Changing one motor in a robot's elbow means drawing it out through a window in the aluminium housing, and we need the lid for that window. The window is 46 by 98 mm with 8 mm corners. It lies in the floor of a shallow channel, 78 mm wide, that drains at its lower end, and the lid with whatever holds it may stand at most 6 mm off that floor. A rubber seal 1.25 mm thick when squeezed goes underneath and needs an even pull all round, good for IP65. The housing beside the window is thick enough for M4 threads 8.5 mm deep. The lid bears no load, gets washed down, and is opened with a hand tool. 500 a year are needed.

A flat face needs a flat lid: laser-cut DC01 sheet, 1.5 mm thick, tumbled so its edges are safe to hold, then powder coated against washing.

At 70 by 116 mm it overlaps the window by 12 mm at the sides and 9 mm at the ends, and leaves 4 mm to each side wall of the channel, where water can drain. The corners have 20 mm radii.

Six M4 button-head screws hold it: four near the corners, two halfway along the sides. Without the middle pair the sides would span 88 mm between screws, and thin sheet would lift off the seal there; with it the span is 44 mm. The holes are 4.5 mm and sit 28.5 mm from the centreline, outside the window with about 3 mm of land for the seal.

Seal, sheet and screw heads together stand 1.25 + 1.5 + 2.2 = 5 mm high, within the 6 mm allowed.

The model, in CadQuery:

```python
"""Motor hatch."""

import math
import cadquery as cq


class Hatch:
    """A flat service cover on a rubber gasket."""

    def __init__(self, size, corner_r, t, screws):
        self.size = size
        self.corner_r = corner_r
        self.t = t
        self.screws = screws


def ring(d, count, start=0.0):
    return [polar(d / 2, start + 360 * k / count) for k in range(count)]


def polar(r, angle):
    return r * math.cos(math.radians(angle)), r * math.sin(math.radians(angle))


def corners(a, b, x=0.0, y=0.0):
    return [(x + i * a / 2, y + j * b / 2) for i, j in ((1, 1), (-1, 1), (-1, -1), (1, -1))]


CLEAR = {3: 3.4, 4: 4.5, 5: 5.5, 6: 6.6, 8: 9.0, 16: 18.0}
MOTOR_HATCH = Hatch((70, 116), 20, 1.5, [*corners(57, 88), *ring(57, 2)])  # the roll motor goes in and out by it
h = MOTOR_HATCH

result = (
    cq.Workplane("XY")
    .rect(*h.size)
    .extrude(h.t)
    .edges("|Z")
    .fillet(h.corner_r)
    .cut(cq.Workplane("XY").pushPoints(h.screws).circle(CLEAR[4] / 2).extrude(h.t))
)
```
